Low at the front of a CO2 incubator, behind this part, sits the coupling that drains the water jacket. The part closes the front there and comes off for draining. Measure from the cabinet's bottom front edge and its centre line. The side walls' flanges leave 606 mm between them, and the front panel begins 37 mm up. A steel base flange, 36 mm high, lies 1.2 mm behind the panel's face, with M4 nuts at x = ±290 mm, 19 mm up. The coupling is 20 mm across and ends 6 mm behind the face, at x = 207 mm, 21 mm up; the flange is notched there. The shut outer door hangs 12 mm in front of the face. Expect drips, wet floors, ethanol wipes and knocks from shoes. We need 3,000 a year.

The brief asks for a cover over the drain coupling that comes off for draining. A flat plate of 604 x 36 x 1.2 mm does this, laser-cut from DC01 steel. Drips and wet floors would rust it bare, so it is powder-coated.

It needs no folded edges, because the base flange backs it almost from end to end and takes the knocks. At 1.2 mm thick it comes level with the front panel, and its back stays 4.8 mm clear of the coupling. A gap of 1 mm at each end and along the top leaves room for the paint and for the neighbours' tolerances.

Two 4.5 mm holes, 12 mm from the ends, take M4 screws into the base's nuts. The heads stand in the 12 mm gap behind the door, so the door need not be notched for them.

The part in build123d (millimetres):

```python
"""Kick plate."""

from build123d import *

SHEET = 1.2
WRAP_Z0 = 25
SEAM = 1
KICK_SCREWS = [(x, 44) for x in (-290, 290)]
CLEAR = 4.5
PANEL_W = 604
PANEL_Z0 = 62
CUT = Mode.SUBTRACT


def upright(y=0, z=0):
    """The plane across x and z at y; heights on it count from z."""
    return Plane((0, y, z), (1, 0, 0), (0, -1, 0))


def holes(plane, diameter, spots, reach=5):
    with Locations(*[plane.location * Pos(x, y) for x, y in spots]):
        Cylinder(diameter / 2, 2 * reach, mode=CUT)


def block(x0, x1, y0, y1, z0, z1, mode=Mode.ADD):
    with Locations((min(x0, x1), y0, z0)):
        Box(abs(x1 - x0), y1 - y0, z1 - z0, align=Align.MIN, mode=mode)


with BuildPart() as plate:
    block(-PANEL_W / 2, PANEL_W / 2, 0, SHEET, 0, PANEL_Z0 - WRAP_Z0 - SEAM)
    holes(upright(0, -WRAP_Z0), CLEAR, KICK_SCREWS)

result = plate.part
```
